Please design the core of one handle for a pair of compound snips. Take the hinge between the two handles as datum: a 6 mm screw. A second 6 mm screw, 30 mm behind it and 12.5 mm outboard, joins this part to a blade's tail, whose eye is 11.6 mm wide. The second handle, 11.6 mm wide outside, nests within this one at the hinge.

The tail has a stop face 4.75 mm ahead of its screw, reaching from 5.7 to 12.8 mm outboard of it. This handle must strike it after turning 6.5 degrees on the tail.

The hand squeezes with up to 356 N, 128 mm behind the hinge, through a moulded grip that will be pushed on from the rear. Work is outdoors and the snips must be light. The press shop takes strip up to 2 mm, and unit cost matters at 50,000 a year.

A folded channel gives each screw a bearing on both sides and leaves the progressive die almost finished, so it beats a forging on cost. I use 1.5 mm C45. The inside is 12 mm wide, which leaves 0.2 mm a side round both the eye and the nested handle.

At the front there are only two triangular cheeks with 6.2 mm holes, so the tail can pass between them. The back begins 26 mm behind the hinge, and its front edge is the stop.

Toward the rear the channel narrows from deep cheeks to a shank 7.6 mm deep, then 5.3 mm at its end, so the grip can slide on as over a wedge. The narrowing sets the stress: 356 N × 35 mm / 39 mm³ is about 320 MPa. The strip is therefore hardened after folding, then tumbled and blackened. Three saw teeth, 0.3 mm high, on each open edge of the shank bite into the grip.

CAD program (CadQuery, mm):

```python
"""Outer handle. The hinge is the origin, and x runs along the back, turned 1 degree from the brief's axes."""

import math
import cadquery as cq

PIVOT_X = 24  # hinge between the handles; this and TAIL_X count from the bolt that joins the blades
TAIL_X, TAIL_Y = 54, 12.5  # pivots between tails and handles
ARM = TAIL_X - PIVOT_X
PIN_HOLE = 6.2
SHEET, BEND_R = 1.5, 2.3
INNER_W, SIDE_PLAY = 8.6, 0.2  # inside of the inner channel, and the play beside what nests
OUTER_W = INNER_W + 2 * (SHEET + SIDE_PLAY)
BACK_X, BACK_Y, BACK_LEAN = 26, 23.2, 1  # the back's front edge, its outside, and its angle to the centre line
BEND_Y = BACK_Y - SHEET - BEND_R
NOSE_R, CHEEK_X = 7.2, 22.5
SHANK_KNEE, SHANK_END = (93, 15.6), (157, 17.9)  # open edge of the channel inside the grip
BARBS, BARB_L, BARB_H, GULLET = (116, 128, 140), 4, 0.3, 0.5  # saw teeth on that edge, which bite into the grip
LEAN = math.radians(BACK_LEAN)
HANDLE_HOLES = [
    (0, 0),
    (ARM * math.cos(LEAN) - TAIL_Y * math.sin(LEAN), ARM * math.sin(LEAN) + TAIL_Y * math.cos(LEAN)),
]


def outline(corners, z):
    """A closed wire at height z from corners (x, y, radius), the last of which is sharp."""
    points = [cq.Vector(x, y) for x, y, _ in corners]
    wire = cq.Workplane("XY", origin=(0, 0, z)).moveTo(points[-1].x, points[-1].y)
    for i, (_, _, r) in enumerate(corners[:-1]):
        p = points[i]
        u = (points[i - 1] - p).normalized()
        v = (points[i + 1] - p).normalized()
        half = u.getAngle(v) / 2
        start = p + u * (r / math.tan(half))
        end = p + v * (r / math.tan(half))
        middle = p + (u + v).normalized() * (r / math.sin(half) - r)
        wire = wire.lineTo(start.x, start.y).threePointArc((middle.x, middle.y), (end.x, end.y))
    return wire.close()


def shank_edge(x):
    (x0, y0), (x1, y1) = SHANK_KNEE, SHANK_END
    return y0 + (y1 - y0) * (x - x0) / (x1 - x0)


def cheek():
    """One side of a handle, up to where the bend begins: two edges that are tangent to the nose."""
    a, b = [math.atan2(y, x) + side * math.asin(NOSE_R / math.hypot(x, y)) for x, y, side in ((CHEEK_X, BEND_Y, -1), (*SHANK_KNEE, 1))]
    nose = [(-NOSE_R, NOSE_R * (side - math.sin(t)) / math.cos(t), NOSE_R - 0.1) for t, side in ((a, 1), (b, -1))]
    barbs = [(x + dx, shank_edge(x + dx) - h, r) for x in BARBS for dx, h, r in ((-BARB_L, 0, 2), (-0.5, -GULLET, 0.5), (0, BARB_H, 0.2), (BARB_L, 0, 2))]
    return [(CHEEK_X, BEND_Y, 2), *nose, (*SHANK_KNEE, 30), *barbs, (*SHANK_END, 1), (SHANK_END[0], BEND_Y, 0)]


width = OUTER_W
length = SHANK_END[0] - BACK_X  # the channel keeps one width to its rear end


def bar(y, w):
    """A bar along the back, from the hinge's level up to y."""
    return cq.Workplane("XY", origin=(BACK_X, 0, 0)).box(length, y, w, centered=(False, False, True))


inside = bar(BACK_Y - SHEET, width).edges("|X and >Y").fillet(BEND_R)
result = (
    bar(BACK_Y, width + 2 * SHEET)
    .edges("|X and >Y")
    .fillet(BEND_R + SHEET)
    .cut(inside)
    .cut(bar(BEND_Y, 2 * width))
)
for side in (1, -1):
    result = result.union(
        outline(cheek(), side * width / 2)
        .pushPoints(HANDLE_HOLES)
        .circle(PIN_HOLE / 2)
        .extrude(side * SHEET)
    )
```
